In a pallet shuttle, each end of a cross shaft raises a deck by 45 mm in half a turn. Design the crank between shaft and track roller. Lengths count outward from the bearing's inner ring.

- Shaft: 34.98 mm thick, ending at 27.5 mm. It may be drilled.
- Inner ring: 47 mm outside; the crank keeps the shaft in place against it. The bearing's fixed housing reaches 4 mm and is open to 58 mm diameter.
- Track roller: bore 20 mm, 47 outside, 25 wide, its middle at 56.5 mm. Only its inner ring may be clamped.
- Load on the roller: 7.6 kN, in any direction across the shaft.
- Crank and roller go in together through a window 98 mm square, centred on the shaft.
- The crank must come off for service.
- Yearly need: 1,200.

A 45 mm stroke in half a turn means a throw of 22.5 mm. That is less than the two radii together, 17.5 and 10 mm, so shaft and roller pin overlap and can't pass each other. The shaft gets a blind socket 28 mm deep, with 16 mm of solid metal between it and the pin.

Such a lump, 1,200 times a year, is investment cast in 42CrMo4, and only nose, socket and pin are milled. The body has a radius of 30 mm round the shaft and 16 round the pin.

The pin is one with the body: 7.6 kN × 12.5 mm = 95 N m gives 121 MPa at its foot. An M8 thread in its end holds the roller against a 30 mm boss.

A 45 mm nose, 6 mm long, touches the inner ring and keeps the body 2 mm off the housing. A 10 mm cross pin carries 171 N m, with 4.9 kN on each side of the shaft.

The part in CadQuery (millimetres):

```python
"""Crank."""

import math
import cadquery as cq

PITCH = {3: 0.5, 4: 0.7, 5: 0.8, 6: 1.0, 8: 1.25, 10: 1.5}
TAP_DRILL = {3: 2.5, 4: 3.3, 5: 4.2, 6: 5.0, 8: 6.8, 10: 8.5}
JOURNAL_D = 35
NOSE_D = 45  # bears on the inner ring only
THROW = 22.5
CRANK_R, CRANK_TIP_R, CRANK_NOSE, CRANK_FACE, CRANK_SOCKET = 30, 16, 6, 42, 28
CRANK_BOSS_D, CRANK_BOSS, CRANK_PIN_D = 30, 2, 19.98
CROSS_PIN_D, CROSS_PIN_AT = 10, 16
TRACK_W = 25


def tapped(m, at, depth):
    """A blind tapped hole, down from a point. Threads are plain, at the major diameter."""
    drilled = depth + 3 * PITCH[m]
    r = TAP_DRILL[m] / 2
    return (
        cq.Workplane("XZ", origin=at)
        .polyline([(0, 0), (m / 2, 0), (m / 2, -depth), (r, -depth), (r, -drilled), (0, -drilled - 0.6 * r)])
        .close()
        .revolve(360, (0, 0), (0, 1))
    )


def rims(piece, d, z):
    """The circular edges of that diameter at that height."""
    return piece.edges("%CIRCLE").filter(lambda e: abs(2 * e.radius() - d) < 0.01 and abs(e.Center().z - z) < 0.01)


CRANK_SHOULDER = CRANK_FACE + CRANK_BOSS
CRANK_TOP = CRANK_SHOULDER + TRACK_W - 0.2


def crank_body():
    slant = math.acos((CRANK_R - CRANK_TIP_R) / THROW)
    hub, tip = (CRANK_R * math.cos(slant), CRANK_R * math.sin(slant)), (THROW + CRANK_TIP_R * math.cos(slant), CRANK_TIP_R * math.sin(slant))
    web = (
        cq.Workplane("XY", origin=(0, 0, CRANK_NOSE))
        .moveTo(*hub)
        .threePointArc((-CRANK_R, 0), (hub[0], -hub[1]))
        .lineTo(tip[0], -tip[1])
        .threePointArc((THROW + CRANK_TIP_R, 0), tip)
        .close()
        .extrude(CRANK_FACE - CRANK_NOSE)
    )
    nose = cq.Workplane("XY").circle(NOSE_D / 2).extrude(CRANK_NOSE)
    boss = cq.Workplane("XY", origin=(THROW, 0, CRANK_FACE)).circle(CRANK_BOSS_D / 2).extrude(CRANK_BOSS)
    body = web.union(nose).union(boss)
    edges = rims(body, NOSE_D, CRANK_NOSE).vals() + rims(body, CRANK_BOSS_D, CRANK_FACE).vals()
    return body.newObject(edges).fillet(0.8)


pin = (
    cq.Workplane("XY", origin=(THROW, 0, CRANK_SHOULDER))
    .circle(CRANK_PIN_D / 2)
    .extrude(CRANK_TOP - CRANK_SHOULDER)
    .faces(">Z")
    .edges()
    .chamfer(0.5)
)
socket = cq.Workplane("XY").circle(JOURNAL_D / 2).extrude(CRANK_SOCKET)
crank = crank_body().union(pin).cut(socket)
crank = rims(crank, JOURNAL_D, 0).chamfer(0.5)

cross_pin_hole = (
    cq.Workplane("YZ", origin=(-CRANK_R, 0, CROSS_PIN_AT))
    .circle(CROSS_PIN_D / 2)
    .extrude(CRANK_R + THROW + CRANK_TIP_R)
)

result = crank.cut(tapped(8, (THROW, 0, CRANK_TOP), 17)).cut(cross_pin_hole)
```
